Two of these, back to back, make the rim of a trailer's support wheel. Dimensions run from the wheel's axis and from the middle plane where the halves meet.

The hub has a 24 mm spigot at each end, behind a 28 mm shoulder that stands 20.5 mm from the middle plane. The spigot is spread over the rim to hold it.

The solid tyre's foot needs a seat that starts at the middle plane near 70 mm radius, rises to 20.5 mm at 77 mm radius, and has a flat flange beyond that to hold the rubber sideways. The tyre is 47 mm wide and is squeezed as the halves close. They must stay closed.

Each half takes 1.96 kN from the hub, and the pair must resist a 500 N side push at the tread, 100 mm from the axis. Road salt gets everywhere. That makes 40,000 a year.

At 40,000 a year a drawn pressing is the natural choice, in 2.4 mm S355 of a cold-forming grade. The hub bears on its 24 mm hole with 1,962 / (24 x 2.4) = 34 MPa.

The sheet starts at the hub's shoulder, falls as a cone to the middle plane, runs flat, then climbs again as the tyre's seat and ends in a flange 167 mm across. The two cones hold the hub at points 41 mm apart, so a side push of 50 N m becomes a couple of 1.2 kN.

Six hollow ribs, about 12 mm high with 45° sides, tie the hub's cone to the outer wall and stiffen the flat part. Between them six 6.2 mm holes on a 53 mm radius take rivets that keep the halves closed on the squeezed rubber.

All walls are open and all corners rounded, so the sheet can draw without tearing. The hub's cone is drawn first, and the holes are pierced last to keep their places. Then the rim is zinc plated.

CAD program (FreeCAD, mm):

```python
"""Rim half."""

import FreeCAD as App
import Part
from FreeCAD import Vector
from math import atan2, cos, radians, sin, tan

RIM_D, RIM_T, RIM_DEPTH = 167, 2.4, 20.5
RIM_RINGS = (20, 36, 70, 77)  # radii: top and foot of the hub cone, foot and top of the wall
RIM_BENDS = (4, 8, 14, 4)  # bend radii at these rings, on the back of the sheet
RIBS, RIB_H, RIB_SLOPE = 6, 13, 45
RIB_TOP_R, RIB_ROOT_R = 2, 4.5  # ridges and roots rounded
RIVET_HOLE = 6.2
RIVET_CIRCLE = 53
HUB_SPIGOT = 24

ORIGIN, Z_AXIS = Vector(0, 0, 0), Vector(0, 0, 1)


def rim_section(above):
    """The section of all that lies behind the surface so far above the back of a rim half."""
    top = RIM_DEPTH + above
    hub = above * tan(atan2(RIM_DEPTH, RIM_RINGS[1] - RIM_RINGS[0]) / 2)
    wall = above * tan(atan2(RIM_DEPTH, RIM_RINGS[3] - RIM_RINGS[2]) / 2)
    corners = [
        Vector(RIM_RINGS[0] + hub, 0, top),
        Vector(RIM_RINGS[1] + hub, 0, above),
        Vector(RIM_RINGS[2] - wall, 0, above),
        Vector(RIM_RINGS[3] - wall, 0, top),
    ]
    points = [Vector(0, 0, top), *corners, Vector(RIM_D, 0, top)]
    edges = []
    start = points[0]
    # the outer bends widen with the sheet, the inner ones tighten
    for before, corner, after, radius, side in zip(
        points, corners, points[2:], RIM_BENDS, (1, -1, -1, 1)
    ):
        bend = radius + side * above
        back_dir = (before - corner).normalize()
        ahead_dir = (after - corner).normalize()
        half = back_dir.getAngle(ahead_dir) / 2
        reach = bend / tan(half)
        arc_start = corner + back_dir * reach
        arc_middle = corner + (back_dir + ahead_dir).normalize() * (bend / sin(half) - bend)
        arc_end = corner + ahead_dir * reach
        edges.append(Part.LineSegment(start, arc_start).toShape())
        edges.append(Part.Arc(arc_start, arc_middle, arc_end).toShape())
        start = arc_end
    edges += Part.makePolygon(
        [start, points[-1], Vector(RIM_D, 0, -RIM_DEPTH), Vector(0, 0, -RIM_DEPTH), points[0]]
    ).Edges
    return Part.Face(Part.Wire(edges))


def rim_form(above):
    """All that lies behind that surface, with the ribs."""
    ridge = RIB_H + above / cos(radians(RIB_SLOPE))
    foot = (ridge + 2 * RIM_T) / tan(radians(RIB_SLOPE))
    x = RIM_RINGS[0]
    triangle = Part.makePolygon(
        [
            Vector(x, -foot, -2 * RIM_T),
            Vector(x, foot, -2 * RIM_T),
            Vector(x, 0, ridge),
            Vector(x, -foot, -2 * RIM_T),
        ]
    )
    rib = Part.Face(triangle).extrude(Vector(RIM_RINGS[-1] - RIM_RINGS[0], 0, 0))
    ridge_edge = max(rib.Edges, key=lambda edge: edge.CenterOfMass.z)
    rib = rib.makeFillet(RIB_TOP_R + above, [ridge_edge])

    form = rim_section(above).revolve(ORIGIN, Z_AXIS, 360)
    form = form.rotated(ORIGIN, Z_AXIS, 180 / RIBS)
    for i in range(RIBS):
        form = form.fuse(rib.rotated(ORIGIN, Z_AXIS, i * 360 / RIBS))

    def is_root(edge):
        """Straight along the floor, a free curve up the hub cone and the wall."""
        if isinstance(edge.Curve, Part.Line):
            return abs(edge.CenterOfMass.z - above) < 1e-3
        return not isinstance(edge.Curve, Part.Circle)

    return form.makeFillet(RIB_ROOT_R - above, [edge for edge in form.Edges if is_root(edge)])


front, back = rim_form(RIM_T), rim_form(0)
base = Vector(0, 0, -RIM_T)
holes = [Part.makeCylinder(HUB_SPIGOT / 2, 2 * RIM_DEPTH, base)]
for i in range(RIBS):
    angle = radians(180 / RIBS + i * 360 / RIBS)
    center = Vector(RIVET_CIRCLE * cos(angle), RIVET_CIRCLE * sin(angle), -RIM_T)
    holes.append(Part.makeCylinder(RIVET_HOLE / 2, 2 * RIM_DEPTH, center))
rim = Part.makeCylinder(RIM_D / 2, 2 * RIM_DEPTH, base).common(front).cut(back).cut(holes)

result = rim
Part.show(result)
```
